Between a drive hub and the front ball bearing of a motor spindle, a ring has to fill a 14 mm gap on a 25.01 mm shaft seat. One bolt clamps hub, ring and the bearing's inner race together with about 6 kN, so the ring's ends set how straight the shaft runs, at up to 2,800 rpm. A magnetic-fluid seal with a 32.15 mm bore, 10 mm wide, surrounds the ring and starts 0.1 mm from the bearing. It holds its fluid by a magnetic field that must close through the ring. The ring is slid on through the seal, once seal and bearing are in place. A little moisture may reach it.

The seal decides the material: its field has to close through the ring, and austenitic stainless steel would barely carry it. 420 is magnetic and still resists the moisture.

The ring is turned, hardened, and ground inside, outside and on both faces. Faces out of parallel would bend the shaft when the bolt is tightened. The full section, π/4 × (32² − 25.05²) = 311 mm², takes 6 kN at about 19 MPa; the chamfered faces see more, which hardened steel bears easily.

The outside is 32 mm, which leaves a film gap of 0.075 mm all round in the seal. The bore is 25.05 mm, 0.04 mm over the seat, so the ring slides home by hand yet stays centred. Chamfers of 0.5 mm on all edges help it through the seal and onto the shaft.

The part in FreeCAD (millimetres):

```python
"""Seal spacer. Magnetic steel, which closes the fluid seal's field."""

import FreeCAD as App
import Part
from FreeCAD import Vector

EDGE = 0.5  # chamfer on turned edges
HUB_END_W = -260
FLUID_SEAL = (32, 47, 10)
FRONT_BEARING = (25, 33.6, 52, 15)
FRONT_BEARING_W = -274

long = HUB_END_W - FRONT_BEARING_W
spacer = Part.makeCylinder(FLUID_SEAL[0] / 2, long)
spacer = spacer.cut(Part.makeCylinder((FRONT_BEARING[0] + 0.05) / 2, long))
spacer = spacer.makeChamfer(EDGE, [e for e in spacer.Edges if isinstance(e.Curve, Part.Circle)])

result = spacer
Part.show(result)
```
